Design the sliding lower half of an exoskeleton's thigh strut, which runs from the length adjuster down to the knee. Datum: the knee's upper centre. There it holds a 14 mm bush, and a gear on one face by two 4 mm dowels (level, but turned 3.75°, the rear one up) and two M3 countersunk screws at right angles to them, all at 11.5 mm radius. A 6 mm stop pin sits at 24 mm, 10° forward of straight up. The shin strut's 32 mm round end turns in the same plane, 36 mm below. At mid setting two fixed 8 mm guide pins stand 56 mm forward and 261 up, and 53 forward and 198 up. Around them the strut slides in a channel 29.5 mm wide. A latch tooth, 4 mm wide and leaning 25° with its tip up, enters from behind, level with the upper pin and 11 to 13 mm behind it. Travel is ±20 mm in 10 mm steps. Load: 490 N along the strut and 37 N·m sideways. Left and right legs need 300 a year.

The sideways 37 N·m bends the strut across its thickness, so thickness counts most. I laser cut it from 10 mm 7075 plate and anodise it. At the weakest lightening slot 17.5 mm of width remains: 37,000 / (17.5 × 10² / 6) = 127 MPa, leaving room for peaks at holes.

The upper part is up to 29 mm wide, because it loses 8.3 mm to the two guide slots and more to the notches. The ends of the guide slots are the travel stops. Five notches at 10 mm pitch lie in the rear edge, with 1.4 mm root radii against fatigue. Below them the strut narrows to 25 mm.

The knee end is a 32 mm eye, which leaves 4 mm to the shin's eye in the same plane. Bush, dowels and stop pin get reamed seats. The gear's screw holes are countersunk on both faces, so the same strut, turned over, fits the other leg.

CAD program (FreeCAD, mm):

```python
"""Lower thigh, drawn from the hip's axis: x backward, y up, z = 0 in the middle of the plate. The brief's datum, the knee's upper centre, lies at (-19, -372)."""

import math
import FreeCAD as App
import Part
from FreeCAD import Vector

PLATE = 10
CLEAR = {3: 3.4}
SINK = 2.24  # ISO 10642 head across, in diameters
BUSH_D = 14
LEAD_IN = 0.4
PRESS = 0.02
STOP_D = 6
SLOT_PLAY = 0.3
DOWEL = 4
LEG_TRAVEL = (-20, 20)
NOTCH_PITCH = 10
STRUT_W = 26
RACK_W = 29
LATCH_OFF = 5.5
TOOTH_AT, TOOTH_LEAN, TOOTH_W, TOOTH_TOP = (-15, 7), 25, 4, 1.7  # the flanks are square to the pin, so that load doesn't lift the latch
NOTCH_R = 1.4
NOTCH_PLAY = 0.2
HEAD_UNDER = 0.2
LEG_GUIDES = (-15, -78)
GUIDE_D = 8
THIGH_AT = (-76, -96)
THIGH_TILT = 3
KNEE_AT = (-19, -390)
MODULE = 1.5
TEETH = 24
GEAR_DOWELS = 11.5
KNEE_STOP_R = 24
KNEE_STOP = 100
GEAR_R = MODULE * TEETH / 2
FLIP = App.Placement(Vector(), App.Rotation(Vector(1, 0, 0), 180))


def polar(radius, angle, centre=(0, 0)):
    return centre[0] + radius * math.cos(math.radians(angle)), centre[1] + radius * math.sin(math.radians(angle))


def frame(x, y, turn=0):
    return App.Placement(Vector(x, y, 0), App.Rotation(Vector(0, 0, 1), turn))


def plate(edges):
    """A plate about z = 0 from the edges of its outline."""
    face = Part.Face(Part.Wire([edge.toShape() for edge in edges]))
    return face.extrude(Vector(0, 0, PLATE)).translated(Vector(0, 0, -PLATE / 2))


def outline(corners):
    """A plate from corners (x, y) or (x, y, radius)."""
    points, ends, edges = [Vector(c[0], c[1], 0) for c in corners], [], []
    for k, corner in enumerate(corners):
        here, radius = points[k], corner[2] if len(corner) > 2 else 0
        back, on = (points[k - 1] - here).normalize(), (points[(k + 1) % len(points)] - here).normalize()
        half = back.getAngle(on) / 2
        cut = radius / math.tan(half)
        if cut > 0.01:
            middle = here + (back + on).normalize() * (radius / math.sin(half) - radius)
            ends.append((here + back * cut, middle, here + on * cut))
        else:
            ends.append((here, None, here))
    for k, (start, middle, end) in enumerate(ends):
        edges.append(Part.LineSegment(ends[k - 1][2], start))
        if middle is not None:
            edges.append(Part.Arc(start, middle, end))
    return plate(edges)


def strip(path):
    """Corners of a bar along points (x, y, width, radius of its middle line); at the two ends the radius is that of the corners."""
    sides = ([], [])
    points = [Vector(p[0], p[1], 0) for p in path]
    for k, (x, y, width, radius) in enumerate(path):
        ways = [(points[j + 1] - points[j]).normalize() for j in (k - 1, k) if 0 <= j < len(path) - 1]
        middle = (ways[0] + ways[-1]).normalize()
        across = Vector(-middle.y, middle.x, 0) * (width / 2 / middle.dot(ways[0]))
        turn = math.copysign(width / 2, ways[0].cross(ways[-1]).z) if len(ways) > 1 else 0
        for side, sign in zip(sides, (1, -1)):
            corner = points[k] + across * sign
            side.append((corner.x, corner.y, max(radius - sign * turn, 2) if radius else 0))
    return sides[0] + sides[1][::-1]


def slot(width, a, b):
    """A slot whose ends are centred on a and b."""
    a, b = Vector(a[0], a[1], 0), Vector(b[0], b[1], 0)
    out = (b - a).normalize() * (width / 2)
    across = Vector(-out.y, out.x, 0)
    return plate([
        Part.LineSegment(a + across, b + across),
        Part.Arc(b + across, b + out, b - across),
        Part.LineSegment(b - across, a - across),
        Part.Arc(a - across, a - out, a + across),
    ])


def seat(place, d, lead=LEAD_IN):
    """A bore through the plate, with a lead-in on both faces."""
    x, y = place
    tools = [Part.makeCylinder(d / 2, PLATE + 1, Vector(x, y, -PLATE / 2 - 0.5))]
    for side in (1, -1):
        tools.append(Part.makeCone(d / 2 + lead + 0.2, d / 2 - 0.2, lead + 0.4,
                                   Vector(x, y, side * (PLATE / 2 + 0.2)), Vector(0, 0, -side)))
    return tools


def dowelled(place, d):
    return seat(place, round(d - PRESS, 2))


def box(x0, x1, y0, y1, radius=0):
    return [(x0, y0, radius), (x1, y0, radius), (x1, y1, radius), (x0, y1, radius)]


def along(slide, *points):
    """Points of a frame, in the strut's flat."""
    places = [slide.multVec(Vector(point[0], point[1], 0)) for point in points]
    return [(place.x, place.y, *point[2:]) for place, point in zip(places, points)]


THIGH_ADJUSTER = frame(*THIGH_AT, 90 + THIGH_TILT) * FLIP
KNEE = frame(*KNEE_AT)
KNEE_CENTRE = (0, GEAR_R)
KNEE_GEAR = KNEE * frame(*KNEE_CENTRE, 90 / TEETH)
KNEE_DOWEL = polar(KNEE_STOP_R, KNEE_STOP, KNEE_CENTRE)
LATCH = frame(0, RACK_W / 2 + LATCH_OFF) * FLIP  # the latch's pin in its adjuster


def notches(slide, first, last):
    """The latch's notches in a bar's edge, from first to last along the adjuster."""
    tools = []
    for shift in range(first, last + 1, NOTCH_PITCH):
        tooth = slide * frame(shift, 0) * LATCH * frame(*TOOTH_AT, -TOOTH_LEAN)
        tools.append(outline(along(tooth, *box(-TOOTH_W / 2 - NOTCH_PLAY, TOOTH_W / 2 + NOTCH_PLAY, -5, TOOTH_TOP + NOTCH_PLAY, NOTCH_R))))
    return tools


def sliding_end(slide):
    """The guide slots, whose ends are the stops, the notches and the tapered tip of a sliding strut."""
    guides = [slot(GUIDE_D + SLOT_PLAY, *along(slide, *[(x + shift, 0) for shift in LEG_TRAVEL])) for x in LEG_GUIDES]
    tip = outline(along(slide, (20, 5.5 - RACK_W / 2), (-62, -1 - RACK_W / 2), (20, -1 - RACK_W / 2)))
    return [*guides, *notches(slide, *LEG_TRAVEL), tip]


KNEE_EYE = 2 * (GEAR_R - MODULE) - 1  # the struts' ends pass the other gear's tips
GEAR_KEYS, GEAR_SCREWS = [(GEAR_DOWELS, 0), (-GEAR_DOWELS, 0)], [(0, GEAR_DOWELS), (0, -GEAR_DOWELS)]


def knee_bores():
    """The seats of a strut's bush, of the dowels and screws that hold its gear, and of its stop pin. One strut serves both legs, so it is countersunk on both faces."""
    centre, stop = along(KNEE, KNEE_CENTRE, KNEE_DOWEL)
    tools = seat(centre, BUSH_D) + dowelled(stop, STOP_D)
    for p in along(KNEE_GEAR, *GEAR_KEYS):
        tools += dowelled(p, DOWEL)
    for p in along(KNEE_GEAR, *GEAR_SCREWS):
        tools += seat(p, CLEAR[3], (SINK * 3 - CLEAR[3]) / 2 + HEAD_UNDER)
    return tools


def make_lower_thigh():
    bar = outline(strip([
        *along(THIGH_ADJUSTER, (15, 0, RACK_W, 4), (-116, 0, RACK_W, 90)),
        *along(KNEE, (-6, 66, STRUT_W - 1, 80), (*KNEE_CENTRE, STRUT_W + 2, 0)),
    ]))
    x, y = along(KNEE, KNEE_CENTRE)[0]
    eye = Part.makeCylinder(KNEE_EYE / 2, PLATE, Vector(x, y, -PLATE / 2))
    eye.rotate(Vector(x, y, 0), Vector(0, 0, 1), 90)  # the seam lies inside the bar
    part = bar.fuse(eye).removeSplitter()

    start = Vector(*along(THIGH_ADJUSTER, (-116, 0))[0], 0)
    end = Vector(*along(KNEE, (-6, 66))[0], 0)
    way = (end - start).normalize()
    lightening = [slot(8, start + way * s, start + way * (s + 24)) for s in (4, 43, 82)]

    for tool in sliding_end(THIGH_ADJUSTER) + lightening + knee_bores():
        part = part.cut(tool)
    return part


result = make_lower_thigh()
Part.show(result)
```
